The job: carry an encoder's glass disc on the end of a motor shaft, true and square, so that it can be turned to any angle and then locked. Datum: the shaft's end face, z rearward. The shaft's seat is 7.98 mm across from z = -7 to 0, behind a 12 mm shoulder, with an M3 thread in its end. A shim, picked from 0.1 to 0.6 mm and nominally 0.3 mm, lies on the end face and sets the disc's height. The disc is 33.2 mm outside, 12.1 mm in the bore and 1 mm thick, and its front face belongs at z = 2.2. It is glued with an elastic adhesive. A circuit board crosses at z = 4.5, with an 8 mm hole on the axis for the screw's head. In front of the disc, keep within 20 mm diameter. Speed is 3000 rpm rated and 5000 rpm at most, temperature up to 100 °C, and glass must not crack. Yearly need: 50,000.

Run-out of the disc shows directly as position error, so the 8 mm bore and the disc's seat are turned in one chucking. That alone doesn't centre the disc: the play on its spigot lets it lie 0.05 mm off, which at the code tracks' radius of 14.5 mm is 0.2°, or over four steps of a 13-bit encoder. So the disc must be centred by its tracks, with the hub turning on its bore, before the glue cures. Aluminium 6061-T6 cuts fast and is light.

The bore reaches 5.5 mm over the shaft and ends on a 3.5 mm floor, which rests on the shim. One M3 screw through a 3.4 mm hole clamps it, so the hub can be turned freely until it is tightened.

Aluminium grows more than glass. The 12 mm spigot has 0.1 mm of play in the disc, while over 80 K it gains only about 0.014 mm on the glass. The disc lies dry on a narrow land of 14 mm, which sets its height. Round the land, out to the 19 mm flange, a bed 0.2 mm deep holds the elastic glue, which can shear as the hub grows. The spigot ends at z = 3.8, 0.7 mm short of the board.

The part in build123d (millimetres):

```python
"""Disc hub.

The part's z = 0 is the floor of its bore, 0.3 mm behind the shaft's end face with the nominal shim.
SHAFT_END, HUB_Z, HUB_END, BOARD_Z and DISC_Z count from the motor's mounting face.
"""

from build123d import *

CLEARANCE_HOLE = {2: 2.4, 2.5: 2.9, 3: 3.4}
LEAD_IN = 0.4
FRAME_L = 88
BRACKET_T = 5
BRACKET_BACK = FRAME_L + BRACKET_T
HUB_SEAT_D = 8
SHAFT_END = 104
PLATFORM_H = 3.5
PLATFORM_Z = BRACKET_BACK + PLATFORM_H
POST_TOP = 12
DISC_T = 1
SENSOR_H, OPTICAL_GAP = 0.9, 0.4
HUB_D, HUB_FLANGE_D, HUB_FLANGE_T, HUB_Z, HUB_END = 12, 19, 1.5, 98.5, 107.8
HUB_LAND_D, HUB_GLUE_BED = 14, 0.2  # the disc lies on the land; elastic glue in the bed round it lets the hub grow under the glass
HUB_SHIM = (4, 7.9, 0.3)  # DIN 988; picked from 0.1 to 0.6 for each motor, it sets the optical gap within 0.05
HUB_FLOOR = SHAFT_END + HUB_SHIM[2]
BOARD_Z = PLATFORM_Z + POST_TOP
DISC_Z = BOARD_Z - SENSOR_H - OPTICAL_GAP - DISC_T


def lathe_section(points):
    """A half section through the axis, from (radius, z) points."""
    with BuildSketch(Plane.XZ) as section:
        with BuildLine():
            Polyline(*points, close=True)
        make_face()
    return section.sketch


def hub_profile():
    """The outside of the disc's hub as (radius, z), from the floor of its bore."""
    r, flange, start, seat, end = HUB_D / 2, HUB_FLANGE_D / 2, HUB_Z - HUB_FLOOR, DISC_Z - HUB_FLOOR, HUB_END - HUB_FLOOR
    land, bed = HUB_LAND_D / 2, seat - HUB_GLUE_BED
    return [(r - 0.3, start), (r, start + 0.3), (r, seat - HUB_FLANGE_T), (flange, seat - HUB_FLANGE_T), (flange, bed), (land, bed), (land, seat), (r, seat), (r, end - 0.3), (r - 0.3, end)]


bore, hole, start = HUB_SEAT_D / 2, CLEARANCE_HOLE[3] / 2, HUB_Z - HUB_FLOOR
with BuildPart() as hub:
    revolve(lathe_section([*hub_profile(), (hole, HUB_END - HUB_FLOOR), (hole, 0), (bore, 0), (bore, start + LEAD_IN), (bore + LEAD_IN, start)]), Axis.Z)

result = hub.part
```
